Main shell of a 17.5 mm wide rail-mounted timer relay; 200,000 a year. Coordinates in mm: x from mid-width, y from the rail's front face (forward negative), z from the bottom.
- Rail 35 wide, lips 1, centred at z 45.
- Beyond y -44: 45 high at most.
- Bay corners (y, z): terminals (-2.5, 78.75), (-22.5, 22.5); caps (-23, 67.5), (-1.5, 11.25). Pieces are 11.25 high, notched 2.2 x 3.2 at the top rear, with toes 17 forward; the lower two sit upside down. Terminals also reach up to 9.8 into the shell, through the floor from the corner to 17.6 forward, and their bars run on to the board.
- Board x -6 to -5; pilot hole 1.5 at (-48.8, 64.3), slot 1.5 x 2 at (-44.2, 26.3).
- Dial face y -60; necks 5.2 at (x, z) (-1.5, 59.3), (-0.8, 50.5), (-1.5, 41.7); light pipe, 1.68 over ribs, (-4.1, 64.2).
- Cover pins 1.7 at (-64, 65.3), tips 15.2 apart; seal notch x -4.7, z 27.4; catch window right, z 38.5.
- Right-hand lid: pegs 1.8 at (0.8, 87.4), (0.7, 67), (-3.8, 22.9); four barbs.
- Latch 15 wide, travel 2.4; coil 3.4 x 12.
- Wire pull 40 N; -20 to 60 °C; flame-retardant.

Almost everything enters from the right, so the shell is a tray open on that side. It is injection moulded in flame-retardant polycarbonate and drawn across its width. The cavity is 16.4 mm deep, so 0.5° of draft costs only 0.14 mm per wall. The same draw forms the rail recess and hook; slides form the dial face and snap windows.

The side wall is 1.1 mm and the dial wall 1.3 mm. The recess is 35.4 mm at the open side, and the hook still reaches at least 1.3 mm behind the upper lip when the rail sits lowest. Gaps in the bay floors let the toes slide in sideways.

Four posts carry the board, two with 1.4 mm pilots. Dial holes are 5.4 mm, for 0.1 mm of play all round. Ramps in the ears leave 0.3 mm per side for the cover's pins to spring over. Beside the nose's snap windows, 0.4 mm slits free a strip of wall so that it can bend for the lid's barbs.

CAD program (build123d, mm):

```python
"""Body."""

from math import radians, tan
from build123d import *

WIDTH, HEIGHT, WALL, DRAFT, PLAY, EDGE = 17.5, 90, 1.1, 0.5, 0.1, 0.3
SIDE, MID = WIDTH / 2, HEIGHT / 2
INNER = SIDE - WALL
BACK, BACK_TOP, BACK_KNEE = 5.5, 3, 79
FACE, FACE_WALL, NOSE = -60, 1.3, 45
NOSE_LO, NOSE_HI = MID - NOSE / 2, MID + NOSE / 2
PEGS = [(0.8, 87.4, 1.4), (0.7, 67, 1.7), (-3.8, 22.9, 1.7)]  # y, z, hole in the left face
PEG_HOLE = 2
PEG_BORE = 10
BOSS_R = 2.1
WINDOW_X, WINDOW_Y, WINDOW_W, WINDOW_L, SLIT, SLIT_PITCH = 6.6, -49.8, 1.6, 3.6, 0.4, 7
CLIP_X = -1.9
CLIP_Y = -12.3
CLIP_Z = 75.5
RECESS, LIP, HOOK, HOOK_TIP, HOOK_HEEL, FOOT_HEEL = 35.4, 1.15, 1.9, 2.8, 63.2, 25.7
RAIL_LO, RAIL_HI = MID - RECESS / 2, MID + RECESS / 2
LATCH_FRONT = 2
LATCH_BACK = 4.1
TRAVEL = 2.4
WEDGE_Y = 0.55
POCKET = -1.8
GUIDE_H = 2.5
COIL_D = 3.4
COIL_L = 12
COIL_Y = 0.15
COIL_Z = 12.44
BAY_H = NOSE_LO / 2
NOTCH_L = 2.1
NOTCH_H = 3.1
APRON = 0.25
STEP_LO, STEP_HI = BAY_H, HEIGHT - BAY_H
TERMINAL_L, TERMINAL_HI, TERMINAL_LO = 18.8, -2.5, -22.5
BLANK_L, BLANK_HI, BLANK_LO = 20.5, -23, -1.5
SHOULDER = BLANK_HI - BLANK_L
TOE_Y = -17
TOE_T = 1.2
TERMINAL_BAYS = [Location((0, TERMINAL_HI, STEP_HI)), Location((0, TERMINAL_LO, NOSE_LO), (0, 180, 0))]
BLANK_BAYS = [Location((0, BLANK_HI, NOSE_HI)), Location((0, BLANK_LO, STEP_LO), (0, 180, 0))]
CLIPS = [Location((WINDOW_X, WINDOW_Y, NOSE_HI)), Location((WINDOW_X, WINDOW_Y, NOSE_LO), (180, 0, 0)),
         Location((CLIP_X, CLIP_Y, STEP_LO), (180, 0, 0)), Location((CLIP_X, BACK, CLIP_Z), (-90, 0, 0))]
INDEX = 40
SEVEN = [90 + INDEX * k for k in range(-3, 4)]
DIALS = {"range": (-1.5, 59.3, SEVEN), "time": (-0.8, 50.5, range(-10, 191, 20)), "function": (-1.5, 41.7, SEVEN)}
TICK_R, TICK_L, TICK_W, FINE_W, TICK_DEEP = 3.8, 1.3, 0.55, 0.3, 0.25
DIAL_HOLE = 5.4
LAMP_X = -4.1
LAMP_Z = 64.2
LAMP_HOLE = 1.6
HINGE_Y, HINGE_Z, EAR_X, EAR_HOLE, EAVE = -64, 65.3, 6.85, 1.9, -61.2
EAR_R = NOSE_HI - HINGE_Z
COVER_HI = 62.95
COVER_T = 1.2
KNUCKLE_R = 2.1
KNUCKLE_X = 6.7
PIVOT_D, PIVOT_L, RAMP_DEEP = 1.7, 0.9, 0.45
LUG_X, LUG_Z, LUG_T, LUG_H, LUG_L, SEAL_D, SEAL_Y = -4.7, 27.4, 1.3, 4.2, 5.3, 1.5, -63.4
NIB_Z, NIB_W, NIB_T, NIB_L, NIB_BARB, NIB_RAMP, SILL = 38.5, 4, 1.4, 3.5, 0.5, 25, 1.2
BOARD_X = -6
BOARD_T = 1
POST_D = 2.6
PILOT_D = 1.4
BOARD_TOP = BOARD_X + BOARD_T
POSTS = [(-48.8, 64.3), (-44.2, 26.3), (-19.5, 66.8), (-23.5, 31.4)]  # the first two carry pilots
RIM = Plane.YZ.offset(SIDE)
LEFT_WALL = Plane.YZ.offset(-INNER)
FRONT = Plane.XZ.offset(-FACE)


def span(u0, u1, v0, v1, mode=Mode.ADD):
    """A rectangle from edge to edge."""
    with Locations(((u0 + u1) / 2, (v0 + v1) / 2)):
        return Rectangle(abs(u1 - u0), abs(v1 - v0), mode=mode)


def outline(*points, mode=Mode.ADD):
    """A polygon where it is drawn, anticlockwise."""
    return Polygon(*points, align=None, mode=mode)


def drafted(sketch, amount, angle=DRAFT, mode=Mode.ADD):
    """Extrudes a sketch with its walls leaning inward, to leave the mould"""
    plane = sketch.workplanes[0] if amount > 0 else -sketch.workplanes[0]
    for prism in extrude(amount=amount, mode=Mode.PRIVATE).solids():
        add(prism.draft([f for f in prism.faces() if abs(f.normal_at().dot(plane.z_dir)) < 0.5], plane, angle), mode=mode)


def bay_corners(y, z, way):
    """A bay's back wall and overhang, from its floor outward."""
    under = z + way * (BAY_H - NOTCH_H)
    return [(y, z), (y, under), (y - NOTCH_L, under), (y - NOTCH_L, z + way * BAY_H)]


PROFILE = [(BACK, 0), (BACK, FOOT_HEEL), (LIP, RAIL_LO), (0, RAIL_LO), (0, RAIL_HI), (LIP, RAIL_HI), (LIP, RAIL_HI - HOOK + 0.6),
           (HOOK_TIP - 0.7, RAIL_HI - HOOK), (HOOK_TIP, RAIL_HI - HOOK), (BACK, HOOK_HEEL), (BACK, BACK_KNEE), (BACK_TOP, HEIGHT),
           *bay_corners(TERMINAL_HI, STEP_HI, 1)[::-1], *bay_corners(BLANK_HI, NOSE_HI, 1)[::-1], (HINGE_Y, NOSE_HI), (HINGE_Y, NOSE_LO),
           *bay_corners(TERMINAL_LO, NOSE_LO, -1), *bay_corners(BLANK_LO, STEP_LO, -1)]
TOWER = PEGS[0][1] - BOSS_R - PLAY
ROOM = [(POCKET - WALL, STEP_LO + WALL), (POCKET - WALL, RAIL_LO), (-WALL, RAIL_LO), (-WALL, PEGS[1][1]), (BACK_TOP - WALL / 2, PEGS[1][1]),
        (BACK_TOP - WALL / 2, RAIL_HI + WALL), (BACK - WALL, RAIL_HI + WALL), (BACK - WALL, BACK_KNEE), (BACK_TOP - PLAY, TOWER),
        (TERMINAL_HI + WALL, TOWER), (TERMINAL_HI + WALL, STEP_HI - WALL), (BLANK_HI + WALL, STEP_HI - WALL), (BLANK_HI + WALL, NOSE_HI - WALL),
        (FACE + FACE_WALL - PLAY, NOSE_HI - WALL), (FACE + FACE_WALL - PLAY, NOSE_LO + WALL), (TERMINAL_LO + WALL, NOSE_LO + WALL),
        (TERMINAL_LO + WALL, STEP_LO + WALL)]
LATCH_WAY = [(BACK + 1, -1), (BACK + 1, RAIL_LO + 1), (WEDGE_Y - 0.25, RAIL_LO + 1), (WEDGE_Y - 0.25, RAIL_LO - WALL), (POCKET, RAIL_LO - WALL),
             (POCKET, STEP_LO + WALL), (LATCH_FRONT - 0.3, STEP_LO + WALL), (LATCH_FRONT - 0.3, STEP_LO), (BLANK_LO + WALL, STEP_LO),
             (BLANK_LO + WALL, NOTCH_H - WALL), (BLANK_LO - 1.5, -1)]


def latch_ribs(plane, way):
    """On the left wall, and mirrored on the lid: the latch's rear guide, and the rib that centres its spring and ends its travel."""
    with BuildPart() as ribs:
        with BuildSketch(plane):
            span(LATCH_BACK + 0.15, BACK - 0.2, 0.5, FOOT_HEEL - 0.2)
        extrude(amount=way * GUIDE_H)
        with BuildSketch(plane) as plan:
            span(COIL_Y - 0.6, COIL_Y + 0.6, COIL_Z + 2, COIL_Z + COIL_L - TRAVEL)
        drafted(plan, way * (INNER - COIL_D / 2 - 2 * PLAY))
    return ribs.part


def body_rooms():
    """Board room, latch way, and the gaps in the bay floors for toes and terminals."""
    with BuildPart() as rooms:
        with BuildSketch(RIM) as plan:
            outline(*ROOM)
            fillet(plan.vertices(), WALL / 2)
            with Locations([peg[:2] for peg in PEGS[1:]]):
                Circle(BOSS_R, mode=Mode.SUBTRACT)
            outline(*LATCH_WAY)
            with Locations([(bay.position.Y + TOE_Y, bay.position.Z) for bay in TERMINAL_BAYS + BLANK_BAYS]):
                Rectangle(TOE_T + 4 * PLAY, 3 * WALL)
            with Locations([(bay.position.Y, bay.position.Z) for bay in TERMINAL_BAYS]):
                span(TOE_Y, 1.5 * WALL, -1.5 * WALL, 1.5 * WALL)
        drafted(plan, WALL - WIDTH)
    return rooms.part


with BuildPart() as body:
    with BuildSketch(RIM) as plan:
        outline(*PROFILE)
        with Locations((HINGE_Y, HINGE_Z)):
            Circle(EAR_R)
    drafted(plan, -WIDTH)
    # Dial face, ears and the eave between them
    with BuildSketch(Plane.YZ):
        span(FACE - 10, FACE, 0, HINGE_Z - KNUCKLE_R + PLAY)
    extrude(amount=SIDE, both=True, mode=Mode.SUBTRACT)
    rims = [e for e in body.edges() if abs(e.center().X) > INNER]
    fillet([e for e in rims if e.center().Y > -1 or e.center().Y < SHOULDER + 1 and e.center().Z > COVER_HI], EDGE)
    with Locations(RIM * Pos(HINGE_Y, HINGE_Z)):
        Hole(EAR_HOLE / 2)
    with BuildSketch(Plane.YZ):
        span(FACE - 10, FACE, 0, NOSE_HI - FACE_WALL)
        span(FACE - 10, EAVE, 0, HEIGHT)
    extrude(amount=EAR_X, both=True, mode=Mode.SUBTRACT)
    # Ramps that lead the cover's pins into the ears
    with BuildSketch(Plane.XY.offset(HINGE_Z)):
        mouth, wide, narrow = HINGE_Y - EAR_R, KNUCKLE_X + PIVOT_L, EAR_X + RAMP_DEEP
        half = [(wide, mouth), (narrow, HINGE_Y - EAR_HOLE / 2 - EDGE), (narrow, HINGE_Y)]
        outline(*half, *[(-x, y) for x, y in half[::-1]])
    extrude(amount=PIVOT_D / 2, both=True, mode=Mode.SUBTRACT)
    add(body_rooms(), mode=Mode.SUBTRACT)
    # The lid lies on the walls behind the shoulder, and between them in the nose
    with BuildSketch(RIM):
        span(SHOULDER, BACK + 1, -1, HEIGHT + 1)
    extrude(amount=-WALL, mode=Mode.SUBTRACT)
    for y, z, d in PEGS:
        for x, across, depth in (-SIDE, d, WIDTH - WALL - PEG_BORE), (INNER, PEG_HOLE, -PEG_BORE):
            with BuildSketch(Plane.YZ.offset(x)) as plan, Locations((y, z)):
                Circle(across / 2)
            drafted(plan, depth, mode=Mode.SUBTRACT)
    # The floor steps down between the side walls in front of the upper terminal
    with BuildSketch(Plane.XY.offset(STEP_HI)):
        span(-INNER, INNER, BLANK_HI, TERMINAL_HI - TERMINAL_L)
    extrude(amount=-APRON, mode=Mode.SUBTRACT)
    # Windows for the lid's barbs
    with Locations(CLIPS[2:]):
        Box(WINDOW_W, WINDOW_L, 3 * WALL, mode=Mode.SUBTRACT)
    with BuildSketch(), Locations((WINDOW_X, WINDOW_Y)):
        Rectangle(WINDOW_W, WINDOW_L)
        with GridLocations(0, SLIT_PITCH, 1, 2):
            span(WINDOW_W / 2, SIDE, -SLIT / 2, SLIT / 2)
    extrude(amount=HEIGHT, mode=Mode.SUBTRACT)
    add(latch_ribs(LEFT_WALL, 1))
    with BuildSketch(LEFT_WALL), Locations(POSTS):
        Circle(POST_D / 2)
    extrude(amount=BOARD_X + INNER)
    with BuildSketch(LEFT_WALL), Locations(POSTS[:2]):
        Circle(PILOT_D / 2)
    extrude(amount=BOARD_TOP + INNER)
    chamfer(body.edges(Select.LAST).group_by(Axis.X)[-1], EDGE)
    # Sealing lug and the cover's catch
    with BuildSketch(Plane.YZ.offset(LUG_X)) as lug:
        span(FACE - LUG_L, FACE, LUG_Z - LUG_H / 2, LUG_Z + LUG_H / 2)
        fillet(lug.vertices().group_by(Axis.X)[0], 1)
        with Locations((SEAL_Y, LUG_Z)):
            Circle(SEAL_D / 2, mode=Mode.SUBTRACT)
    extrude(amount=LUG_T / 2, both=True)
    with BuildSketch(Plane.XY.offset(NIB_Z)), Locations((SIDE - COVER_T - PLAY, FACE)):
        tip, run = NIB_BARB + PLAY, 1 / tan(radians(NIB_RAMP))
        crest = -SILL - NIB_BARB * run
        outline((0, 0), (-NIB_T, 0), (-NIB_T, -NIB_L), (-PLAY, -NIB_L), (tip, crest - PLAY), (tip, crest), (0, PLAY * run - SILL))
    extrude(amount=NIB_W / 2, both=True)
    # Holes for dials and lamp, and the engraved scales
    with BuildSketch(FRONT):
        with Locations([dial[:2] for dial in DIALS.values()]):
            Circle(DIAL_HOLE / 2)
        with Locations((LAMP_X, LAMP_Z)):
            Circle(LAMP_HOLE / 2)
    extrude(amount=-FACE_WALL - PLAY, mode=Mode.SUBTRACT)
    with BuildSketch(FRONT):
        for name, (x, z, angles) in DIALS.items():
            fine = [(a + b) / 2 for a, b in zip(angles, angles[1:]) if name == "time"]
            for angle in [*angles, *fine]:
                with Locations(Pos(x, z) * Rot(Z=angle) * Pos(TICK_R, 0)):
                    SlotOverall(TICK_L, FINE_W if angle in fine else TICK_W)
    extrude(amount=-TICK_DEEP, mode=Mode.SUBTRACT)

result = body.part
```
